The ears of a small robot are round discs on the sides of its head. This part is the middle of an ear and holds the ear together. Distances are outward from the outside face of the head's wall.

- Head wall: 2 mm thick, with an 8.3 mm hole. Half of the hole is in the front of the head and half in the back.
- The ear is put together first, then slipped into one half of the hole before the head is closed.
- Outer ring, between this part and the wall: floor 1.6 mm thick with an 8.2 mm bore; inside its rim 30 mm across; rim 3 mm high.
- No fixing may show from outside.
- Load: a hand's push of 50 N toward the head.
- Indoors; 6,000 a year.

As nothing may show outside, the fixing comes from within: a shallow dome with a stem that takes a tapping screw from the head's inside. The dome is 29.6 mm across, 0.2 mm clear of the ring's rim all round. It rises to 3.9 mm in the middle and ends just below the rim at its edge, so fingers find no edge to pull on. A push goes through the ring's floor into the wall.

The stem is 8 mm thick, tapering to 7.8 mm for the mould. It ends 0.4 mm past the wall's inner face. A washer screwed against its end therefore leaves the wall a little play, and the finished ear slips into the half hole.

The screw is 2.2 x 6.5 mm. Through the washer, which is 12 mm across and 2 mm thick, it reaches 4.5 mm into the stem. Its hole is 1.8 mm across and 5.1 mm deep, and stops 1.2 mm under the dome's top. ABS takes such a screw well, and the mould's core forms stem and hole together.

The part in FreeCAD (millimetres):

```python
"""Ear cap. z runs outward along the ears' axis from the head's middle; the outside face of the head's wall lies at z = EAR_SEAT."""

import math

import FreeCAD as App
import Part
from FreeCAD import Vector

WALL = 2
HEAD = [(0, 41), (14, 39.3), (24.5, 34.7), (35, 26.8), (42.3, 18.6)]  # x, radius about the ears' axis
EAR_SEAT = 42.7
EAR_STEM = 8
EAR_X = 46.6
EAR_FOOT = EAR_SEAT - WALL - 0.4

r, foot = HEAD[-1][1] - 3.8, EAR_FOOT
points = [Vector(x, 0, z) for x, z in [
    (0, EAR_X), (0, EAR_X - 1.2), (0.9, EAR_X - 1.2), (0.9, foot),
    (EAR_STEM / 2 - 0.1, foot), (EAR_STEM / 2, EAR_X - 2.3),
    (r, EAR_X - 2.3), (r - 0.03, EAR_X - 1),
]]

# The domed top is level at the axis, so its arc is centred on the axis
top, rim = points[0], points[-1]
drop = top.z - rim.z
dome_r = (rim.x ** 2 + drop ** 2) / (2 * drop)
middle = Vector(rim.x / 2, 0, top.z - dome_r + math.sqrt(dome_r ** 2 - (rim.x / 2) ** 2))
dome = Part.Arc(rim, middle, top).toShape()

profile = Part.Face(Part.Wire(Part.makePolygon(points).Edges + [dome]))
cap = profile.revolve(Vector(0, 0, 0), Vector(0, 0, 1), 360)

result = cap
Part.show(result)
```
